- Service opening in the underside of a robot's beam: a technician reaches a motor's plug through it. This piece closes it.
- Datum: x from the beam's middle, y from the base's rear face.
- Opening: x = 149 to 215, y = 33 to 53, corner radius 5.
- M3 threads in the beam's wall at x = 149 and 215, y = 28.
- The underside is flat from y = 23 to 65. A column stands at x = 225.
- No load but its own weight; removed from below, seldom.
- 300 a year, dry indoor air.

A flat plate under the opening does the job, so I laser-cut it from 2 mm 5052-H32 sheet. There is nothing to bend or machine.

It measures 80 x 35 mm. Along x it laps the opening by 7 mm at each end and stays 3 mm off the column. Along y it runs from 23 to 58: 10 mm of lap at the rear, where the screws are, and 5 mm at the front.

The threads lie along the rear, so two M3 screws in one line hold it and the front edge is free. With 2 mm of thickness and only its own 15 g to carry, the plate stays flat against the beam. The holes are 3.4 mm, 5 mm in from the rear edge, and the corners are rounded by 3 mm.

The part in FreeCAD (millimetres):

```python
"""Beam hatch."""

import FreeCAD as App
import Part
from FreeCAD import Vector

SIDES = (1, -1)
CLEAR = {3: 3.4, 4: 4.5, 5: 5.5, 6: 6.6, 8: 9}
CAP_T = 2
COLUMN_REAR = 18
PORT_Z = (-50, -20, -5, 28)  # the beam's rows of screws, from BEAM_Y; the hatch uses the first
COVER_REAR = -60
COVER_R = 5
BEAM_Y = COLUMN_REAR - COVER_REAR
BEAM_HATCH_X, BEAM_HATCH_WAY, BEAM_HATCH_SIZE = 182, (66, 20, 5), (80, 35)  # under the X motor's plug

BEAM_HATCH_SCREWS = [(BEAM_HATCH_X + s * BEAM_HATCH_WAY[0] / 2, BEAM_Y + PORT_Z[0]) for s in SIDES]

(long, wide), rear = BEAM_HATCH_SIZE, COLUMN_REAR + COVER_R
hatch = Part.makeBox(long, wide, CAP_T, Vector(BEAM_HATCH_X - long / 2, rear, 0))
hatch = hatch.makeFillet(3, [e for e in hatch.Edges if e.BoundBox.ZLength > CAP_T / 2])
for x, y in BEAM_HATCH_SCREWS:
    hatch = hatch.cut(Part.makeCylinder(CLEAR[3] / 2, CAP_T, Vector(x, y, 0)))

result = hatch
Part.show(result)
```
